Two identical spacers stand on the outside of a sweeper's 3 mm steel side plate. One carries the pivot screw of a swinging brush arm, the other the screw that ends the arm's lift.

Both screws must seat 32 mm out from the plate. Each spacer is held from inside the plate by an M6 × 16 button-head screw through a 6.2 mm hole. On the outer end, the pivot is a shoulder screw with 11 mm of M6 below its shoulder, and the stop is an M6 × 12 screw. The two axes are 36.6 mm apart.

Allow 50 N in any direction on the pivot, 57 mm from the plate, for when the brush catches something. Dusty site. Twenty a year.

A round 6061 bar, 20 mm across and 32 mm long, does both jobs. It is faced to length and tapped from both ends.

The diameter comes from the foot. 50 N at 57 mm is 2.9 N·m, and the foot tips about its edge, 9.5 mm from the screw once the 0.5 mm chamfer is off. That adds about 300 N to the screw, far below what an M6 is tightened to, so the joint stays shut. Two such bars at 36.6 mm centres still leave 16.6 mm between them.

Each end has 15 mm of M6. The inner screw uses 13 mm after the plate, the outer ones up to 12. The core holes meet in the middle, so one drill can go right through.

The part in CadQuery (millimetres):

```python
"""Arm pillar. One carries the arm's pivot screw, the other its lift stop."""

import cadquery as cq

PITCH = {3: 0.5, 4: 0.7, 5: 0.8, 6: 1, 8: 1.25}  # ISO coarse threads
ARM_PILLAR_D = 20
ARM_PILLAR_L = 32
ARM_PILLAR_THREAD = 15

diameter = ARM_PILLAR_D
length = ARM_PILLAR_L
thread = ARM_PILLAR_THREAD
size = 6
core = size - PITCH[size]

bar = (
    cq.Workplane("XY")
    .circle(diameter / 2)
    .extrude(length)
    .faces("<Z or >Z")
    .edges()
    .chamfer(0.5)
)

# Tapped from both ends, the threads at their major diameter; the core holes meet in the middle
bar = bar.faces(">Z").workplane(origin=(0, 0, 0)).hole(core)
bar = bar.faces(">Z").workplane(origin=(0, 0, 0)).hole(size, thread)
bar = bar.faces("<Z").workplane(origin=(0, 0, 0)).hole(size, thread)

result = bar
```
